Each wing tip of a small drone is turned by a servo through a short link, which we need designed.

Look along the tip's axis, which is the datum. The tip's horn has a hole 21 mm above the axis. The servo's shaft is 32 mm behind the axis and 1 mm above it, and its arm, upright at mid-travel, has a hole 14 mm from the shaft. Both holes are 1.6 mm.

Arm and horn face each other across a gap of 4.5 mm; the arm is 1.8 mm thick and the horn 2 mm. Neither can move sideways once assembled. The tip turns 30 degrees each way.

The link carries about 6 N in flight. If the servo stalls, at 0.5 N m, it carries 36 N at mid-travel and 96 N with the tip fully nose down, where arm and link come nearly into line. There is little room for fasteners. Twenty a year.

The arm and horn can't move apart, so the link can be held by them alone. I bend 1.5 mm stainless wire into a crank: a shank in the gap, one leg into the arm and the other the opposite way into the horn. It needs no clips or nuts.

The legs are √(32² + 6²) = 32.6 mm apart. The shank runs in the middle of the gap with 1.5 mm to each side. Each leg is 5.5 mm long from the shank's centre, so it passes its hole by more than 1 mm. The bends have a 2 mm centreline radius and end before the holes begin, so only straight wire turns in them.

In flight 6 N at about 3.2 mm bends a leg to some 60 MPa. A stall would give about 350 MPa at mid-travel. With the tip fully nose down the link passes only 5.2 mm from the servo's shaft, and a stall there gives 500 / 5.2 = 96 N and about 930 MPa. So the wire must be bought spring-hard, with a tensile strength of at least 1500 MPa.

CAD program (build123d, mm):

```python
"""Tip wire. Cranked: one leg in the servo's arm, one in the horn, the shank shut in between them.

The origin is where the centrelines of the shank and the arm's leg meet, not on the tip's axis; x runs along the shank to the horn's leg, z parallel to the tip's axis, from arm to horn.
"""

import math
from build123d import *

TIP_SERVO_AT, TIP_HORN_R, TIP_WIRE_D, TIP_WIRE_BEND, TIP_WIRE_LEG = (-32, 395, 1), 21, 1.5, 2, 5.5
MICRO_ARM = (11, 14)
TIP_WIRE_L = math.hypot(TIP_SERVO_AT[0], TIP_HORN_R - TIP_SERVO_AT[2] - MICRO_ARM[1])

with BuildPart() as wire:
    with BuildLine() as path:
        FilletPolyline((0, 0, -TIP_WIRE_LEG), (0, 0, 0), (TIP_WIRE_L, 0, 0), (TIP_WIRE_L, 0, TIP_WIRE_LEG), radius=TIP_WIRE_BEND)
    with BuildSketch(Plane.XY.offset(-TIP_WIRE_LEG)):
        Circle(TIP_WIRE_D / 2)
    sweep(path=path.wire())

result = wire.part
```
